- Job: closes the underside of a camera crane's slewing hub, keeps its bearings in, and forms the upper jaw of the slew brake.
- Datum: slew axis and hub underside; y runs out toward the brake.
- Hub: underside 130 × 92 mm, four M6 threads at x ±48, y ±12. The lower bearing's outer ring is 62 mm in diameter; its inner ring, and the fixed post below that, reach 44 mm and must be clear of this part.
- Brake disc: 140 mm radius, upper face 16 mm below the hub. A lining 50 mm wide and 1 mm thick is glued to this part at y 115.
- Lower jaw: drawn up by an M8 lever at y 148, guided by an 8 mm shoulder screw at y 210; its heel presses up from y 194 outward.
- Load: 4.5 kN at the lever.
- Outdoors; 60 a year.

One flat plate can do both jobs, because hub, lining and heel all meet it on parallel faces. The disc lies 16 mm below the hub and the lining takes 1 mm, so the plate is 15 mm thick. I cut it by laser from 6061-T6 and make the small holes in a jig.

A 54 mm bore holds the bearing's outer ring by 4 mm all round and clears the inner one. The screws pass over the disc with only 1 mm to spare, so their heads are countersunk.

The arm is 50 mm wide, like the lining, and blends into the hub plate with 30 mm radii. The lever presses down between lining and heel, which bends the arm most at the lever's hole: at most 2.9 kN × 33 mm over 41.5 × 15² / 6 mm³ is about 60 MPa. The arm runs on to y 226, past the guide screw.

The part in FreeCAD (millimetres):

```python
"""Brake collar. Keeps the bearings in the hub; its arm is the upper jaw of the slew brake. z = 0 is its underside, the hub's lies at z = 15, and the arm runs toward -y."""

import FreeCAD as App
import Part
from FreeCAD import Vector

SLEW_BEARING = (35, 62, 14)
HUB_L = 130
FORK_W = 92
COLLAR_T, COLLAR_W, COLLAR_SCREWS = 15, 84, [(x, y) for x in (-48, 48) for y in (-12, 12)]
JAW_W = 50
JAW_END = 16
SLEW_LEVER = 148
SLEW_PIN = 210
CLEAR = {3: 3.4, 4: 4.5, 5: 5.5, 6: 6.6, 8: 9, 10: 10.5, 12: 13}
SUNK_HEAD = {5: (11.2, 3), 6: (13.44, 4)}  # ISO 10642: head, key


def drill(places, d, depth):
    return [Part.makeCylinder(d / 2, depth, Vector(px, py, 0)) for px, py in places]


def lead_in(places, d, size=0.5):
    return [Part.makeCone(d / 2 + size, d / 2 - 0.1, size + 0.1, Vector(px, py, 0)) for px, py in places]


def countersink(places, d, depth):
    return drill(places, CLEAR[d], depth) + lead_in(places, CLEAR[d], (SUNK_HEAD[d][0] - CLEAR[d]) / 2)


x, y, arm, end = HUB_L / 2, COLLAR_W / 2, JAW_W / 2, -SLEW_PIN - JAW_END
# corners (x, y, radius)
corners = [(-x, y, 5), (-x, -y, 5), (-arm, -FORK_W, 30), (-arm, end, 6), (arm, end, 6), (arm, -FORK_W, 30), (x, -y, 5), (x, y, 5)]
points = [Vector(px, py, 0) for px, py, r in corners]
part = Part.Face(Part.makePolygon(points + points[:1])).extrude(Vector(0, 0, COLLAR_T))
for px, py, r in corners:
    middle = Vector(px, py, COLLAR_T / 2)
    part = part.makeFillet(r, [e for e in part.Edges if e.CenterOfMass.distanceToPoint(middle) < 0.01])

for d, place in ((SLEW_BEARING[1] - 8, 0), (8.5, -SLEW_LEVER), (8.1, -SLEW_PIN)):
    for tool in drill([(0, place)], d, COLLAR_T):
        part = part.cut(tool)
for tool in countersink(COLLAR_SCREWS, 6, COLLAR_T):
    part = part.cut(tool)

result = part
Part.show(result)
```
